This is the inner side of the left track of a stair-climbing wheelchair, measured here along and above the track from the drive shaft. It is permanently joined to an aluminium hollow bar on its outer face (30 to 728 mm along, 19 below to 6 above) and to 20 mm cross tubes at (130, -12) and (568, -8); it carries a gearbox with a 27.9 mm pilot round the shaft and M6 screws at (60, 47) and (86, 47), which reacts 64 N m, an 8 mm idler axle at (750, -9) with 5 mm of adjustment either way, M4 screws at (713, -9) and (723, -9), and a guide with M6 screws at 154, 451 and 469 along, 6 below. The toothed belt's pitch line has a radius of 28 mm at the shaft and 19.1 at the idler, its tread stands 5 mm outside that line, and the part must guide the belt without touching a stair; 1,000 are made a year.

Everything is fixed to this part in one plane, so it is a laser-cut plate, 4 mm thick. Aluminium 6061-T6 welds to the bar and the cross tubes.

The outline follows the belt 1 mm inside its pitch line. There it still guides the sides of the teeth, yet stays 6 mm clear of the tread's face, so stairs touch only rubber.

An ear rises beside the upper run to reach the gearbox's two screws. They lie 76 and 98 mm from the shaft, so 64 N m loads them with about 64 / 0.087 = 735 N together, or 15 MPa on the holes' edges.

Welding pulls the frame, so the 28 mm hole for the pilot is bored afterwards, in line with the opposite plate. Lasered at 28 mm it would leave nothing to bore, so the laser cuts it at 25 mm, for 1.5 mm of metal all round. The gearbox centres in the finished bore, and no bearing screws are needed here. The idler's axle runs in a slot 8.2 mm wide with 10 mm of travel.

CAD program (FreeCAD, mm):

```python
"""Inner plate left."""

import math
import FreeCAD as App
import Part
from FreeCAD import Vector

TRACK_L = 750
PLATE_T = 4
BELT_PITCH = 8
PULLEY_TEETH = 22
BELT_LAND = 0.7
BELT_TOOTH = 3.4
IDLER_D = 30
TAKE_UP = 5
PULLEY_R, IDLER_R = PULLEY_TEETH * BELT_PITCH / (2 * math.pi), IDLER_D / 2 + BELT_LAND + BELT_TOOTH  # pitch radii
IDLER = (TRACK_L, IDLER_R - PULLEY_R)
PLATE_EDGE = 1  # inside the belt's pitch line: the plates guide its teeth, and stay 6 clear of the tread
BLOCK_SCREWS = (-37, -27)
CUP_HOLE = 28
BORE_STOCK = 1.5  # left all round an inner plate's hole by the laser
AXLE_D = 8
FOOT = (430, -6)
WAY_SCREWS = (154, 451, 469)
MOUNTS = [(60, 47), (86, 47)]


def polar(radius, angle, centre=(0, 0)):
    return centre[0] + radius * math.cos(math.radians(angle)), centre[1] + radius * math.sin(math.radians(angle))


def heading(a, b):
    return math.degrees(math.atan2(b[1] - a[1], b[0] - a[0]))


def through(d, x, y):
    return Part.makeCylinder(d / 2, PLATE_T + 2, Vector(x, y, -1))


def hull(*circles):
    """The face wrapped round circles (x, y, radius), listed anticlockwise."""
    runs = []
    for a, b in zip(circles, circles[1:] + circles[:1]):
        out = heading(a, b) - math.degrees(math.acos((a[2] - b[2]) / math.dist(a[:2], b[:2])))
        runs.append((a, b, out))
    edges = []
    for (a, b, out), (_, _, on) in zip(runs, runs[1:] + runs[:1]):
        arc = [Vector(*polar(b[2], out + k * ((on - out) % 360), b)) for k in (0, 0.5, 1)]
        edges += [Part.LineSegment(Vector(*polar(a[2], out, a)), arc[0]).toShape(),
                  Part.Arc(*arc).toShape()]
    return Part.Face(Part.Wire(edges))


body = hull((0, 0, PULLEY_R - PLATE_EDGE), (*IDLER, IDLER_R - PLATE_EDGE)).extrude(Vector(0, 0, PLATE_T))
ear = hull((40, 10, 10), (170, 10, 10), (*MOUNTS[1], 10), (*MOUNTS[0], 10)).extrude(Vector(0, 0, PLATE_T))
plate = body.fuse(ear).removeSplitter()

slot = hull((IDLER[0] - TAKE_UP, IDLER[1], (AXLE_D + 0.2) / 2),
            (IDLER[0] + TAKE_UP, IDLER[1], (AXLE_D + 0.2) / 2))
slot.translate(Vector(0, 0, -1))

holes = [through(CUP_HOLE - 2 * BORE_STOCK, 0, 0),  # the inner plates' are bored to size in line after welding
         slot.extrude(Vector(0, 0, PLATE_T + 2))]
holes += [through(4.5, TRACK_L + x, IDLER[1]) for x in BLOCK_SCREWS]
holes += [through(6.6, x, FOOT[1]) for x in WAY_SCREWS]
holes += [through(6.6, *at) for at in MOUNTS]

result = plate.cut(holes)
Part.show(result)
```
